A sludge pipe of 88.9 mm outside diameter runs level along the side of a machine and needs a support near its front end. From the point beside the pipe's axis, on the vertical face where the support is fixed, a bracket offers two M12 threads 100 mm up, at 22 mm to either side. The bracket's end is 80 mm wide and reaches from 69 to 131 mm up. The pipe is held by an M12 U-bolt with legs 102 mm apart, one above and one below it, and needs room for nuts behind. Allow 1 kN downward for the full pipe and the pump's jolts. Wet and muddy; 40 a year.

The bracket is above the pipe, so a flat plate can hang from it and carry the pipe on its outer face. Nothing needs bending. It is 80 mm wide like the bracket and 195 mm high, from 70 mm below the pipe's axis to 125 mm above.

The U-bolt's holes are at ±51 mm. The upper nut reaches to about 61 mm, below the bracket's edge at 69, so a spanner gets in from behind.

The pipe's weight acts 54 mm out from the bracket's face, which makes 54 N·m with 1 kN. The weakest section is across the two upper holes, where 53 mm of plate is left. With 9.53 mm of S355 the stress is 67 MPa. All four holes are 13.5 mm and are cut by laser with the outline.

The model, in CadQuery:

```python
"""Pipe hanger."""

import cadquery as cq

T10 = 9.53
CLEAR = {3: 3.4, 6: 6.6, 8: 9, 10: 11, 12: 13.5, 16: 17.5, 20: 22, 24: 25}  # ISO 273


def grid(xs, ys):
    return [(x, y) for x in xs for y in ys]


def both(size, centre=0):
    return centre - size, centre + size


U_BOLT_SPAN = 102
HANGER_W = 80
HANGER_RISE = 100
HANGER_BOLTS = grid(both(22), [HANGER_RISE])

bottom, top = -70, HANGER_RISE + 25

result = (
    cq.Workplane("XY")
    .center(0, (bottom + top) / 2)
    .rect(HANGER_W, top - bottom)
    .extrude(T10)
    .edges("|Z")
    .fillet(8)
    .faces(">Z")
    .workplane(origin=(0, 0, T10))
    .pushPoints(grid([0], both(U_BOLT_SPAN / 2)) + HANGER_BOLTS)
    .hole(CLEAR[12])
)
```
